A toothed belt is held to a moving carrier by a grooved comb. This part keeps the belt's teeth in the comb.

- Datum: the comb's tooth face, at the middle of its length. The comb is 20 mm long, 8 high from that face and 6.5 wide.
- The comb has M3 threads 6 mm either side of the middle and an M2 thread at the middle, all 4.4 mm from the tooth face. Its edge next to the carrier has a 0.5 mm chamfer.
- The belt is 6 mm wide, with a back 0.63 mm thick over the comb's teeth. The carrier's face lies 1.5 mm from the belt's near edge.
- The carrier has clearance for two M3 screws and a 4.2 mm hole over the M2 thread.
- The belt pulls with up to 66 N; the comb takes that pull.
- It must close on the belt before the carrier is fitted.
- 200 a year.

The belt slips only if its teeth climb out of the comb, so I need a lip that can't move away from its back. A strip between comb and carrier, with one edge bent over the belt, does that. 1 mm stainless fits the 1.5 mm gap and needs only a laser and one bend.

The lip stands 0.55 mm from the comb's teeth, so it squeezes the 0.63 mm back by 0.08 mm. The bend has a 1 mm inside radius, and the comb's chamfer gives it room. The belt's last 0.5 mm on the carrier's side lies under the bend, where the squeeze grows to 0.21 mm at the edge; the rubber corner can bulge into the free 0.5 mm beside it.

All three holes are slots with 0.4 mm of travel. The lip is pushed home against the belt and locked by the M2 screw in the middle, whose head then sits in the carrier's 4.2 mm hole. The M3 screws pass through later and clamp the stack. The strip is 18 mm long, so nine belt teeth lie under it.

CAD program (CadQuery, mm):

```python
"""Belt keeper. Lies between the comb and what carries it, and hooks over the belt's back. The comb's teeth are at y = 0."""

import cadquery as cq

STRIP = 1  # the thickness of stainless sheet; it bends to an inside radius of one thickness
CLEAR = {1.6: 1.8, 2: 2.4, 2.5: 2.9, 3: 3.4, 4: 4.5}
COMB_L = 18
COMB_W = 6.5
COMB_H = 8
COMB_SCREWS = 12
COMB_SCREW_H = 4.4
KEEPER_GAP, KEEPER_PLAY = 0.55, 0.4  # the keeper squeezes the belt's back; its slots let it be pushed home

t, bend_y = STRIP, STRIP - KEEPER_GAP
slot_y = COMB_SCREW_H + KEEPER_PLAY / 2

keeper = (
    cq.Workplane("YZ")
    .moveTo(COMB_H, 0)
    .lineTo(COMB_H, t)
    .lineTo(bend_y, t)
    .tangentArcPoint((-KEEPER_GAP - t, -t), relative=False)
    .lineTo(-KEEPER_GAP - t, -COMB_W)
    .lineTo(-KEEPER_GAP, -COMB_W)
    .lineTo(-KEEPER_GAP, -t)
    .tangentArcPoint((bend_y, 0), relative=False)
    .close()
    .extrude(COMB_L / 2, both=True)
)

screw_slots = (
    cq.Workplane("XY")
    .pushPoints([(-COMB_SCREWS / 2, slot_y), (COMB_SCREWS / 2, slot_y)])
    .slot2D(KEEPER_PLAY + CLEAR[3], CLEAR[3], 90)
    .extrude(t)
)
middle_slot = (
    cq.Workplane("XY")
    .center(0, slot_y)
    .slot2D(KEEPER_PLAY + CLEAR[2], CLEAR[2], 90)
    .extrude(t)
)

result = keeper.cut(screw_slots).cut(middle_slot)
```
